The battery of a camera crane slides into the boom's tail like a drawer. This part is the drawer's front and closes the tube. Datum: the boom's axis.

- Tube end: eight-sided, 120 wide and 144 high, with corners cut 34 mm.
- Battery tray: 5052 aluminium sheet, fixed permanently behind.
- Two M5 thumb screws hold the drawer shut, 59 mm above and below the axis.
- Pull handle: two M4 screws, 64 mm apart, 20 mm down.
- Stop button: 16 mm thread, on the centreline 18 mm up, within reach of both hands.
- Two cable grommets for 12 mm holes, 28 mm up and 30 mm either side.
- With the tail pointing 55° down, drawer and battery push outward with about 30 N.
- 40 a year.

The load is slight, 15 N on each thumb screw, so the cap only has to be stiff enough for the button and the pull. A flat 2 mm sheet does that, and the tube's rim backs it all round when the drawer is shut.

The alloy follows the tray: 5052-H32 welds to its like. The outline and all the holes are cut by laser in one go, with no bends.

The cap takes the tube's full eight-sided outline, with 2 mm corners, so it sits flush and leaves no lip. The thumb screws have 5.5 mm holes near the top and bottom edges, far enough apart to hold the cap flat. The button's hole is 16.3 mm. Between it and each cable hole 17 mm of sheet remains, enough for the button's rim and the grommets' flanges side by side.

CAD program (FreeCAD, mm):

```python
"""Tail cap. x runs up."""

import math
import FreeCAD as App
import Part
from FreeCAD import Vector

BOOM_W = 120
BOOM_H = 144
BOOM_CORNER = 34
DRAWER_T = 2
DRAWER_SCREW = 59
PULL_AT = -20
PULL_SPAN = 64
STOP_AT = 18
LEAD_PORTS = (28, 30)
CLEAR = {3: 3.4, 4: 4.5, 5: 5.5, 6: 6.6, 8: 9, 10: 11, 12: 13.5}
SIDES = (-1, 1)


def holes(d, spots, depth):
    return [Part.makeCylinder(d / 2, depth, Vector(*spot)) for spot in spots]


def octagon(inset):
    """The boom's outline, drawn in by inset all round."""
    up, side, corner = BOOM_H / 2 - inset, BOOM_W / 2 - inset, BOOM_CORNER - inset * (2 - math.sqrt(2))
    half = [(up, corner - side), (up, side - corner), (up - corner, side), (corner - up, side)]
    points = [Vector(sign * u, sign * v, 0) for sign in (1, -1) for u, v in half]
    return Part.Face(Part.makePolygon(points + points[:1]))


LEAD_PORT_D = 12


def lead_port(side, z):
    return (LEAD_PORTS[0], side * LEAD_PORTS[1], z)


cap = octagon(0).extrude(Vector(0, 0, DRAWER_T))
cap = cap.makeFillet(2, [e for e in cap.Edges if e.BoundBox.ZLength > DRAWER_T / 2])
cap = cap.cut(
    holes(CLEAR[5], [(side * DRAWER_SCREW, 0, 0) for side in SIDES], DRAWER_T)
    + holes(CLEAR[4], [(PULL_AT, side * PULL_SPAN / 2, 0) for side in SIDES], DRAWER_T)
    + holes(LEAD_PORT_D, [lead_port(side, 0) for side in SIDES], DRAWER_T)
    + holes(16.3, [(STOP_AT, 0, 0)], DRAWER_T)
)

result = cap
Part.show(result)
```
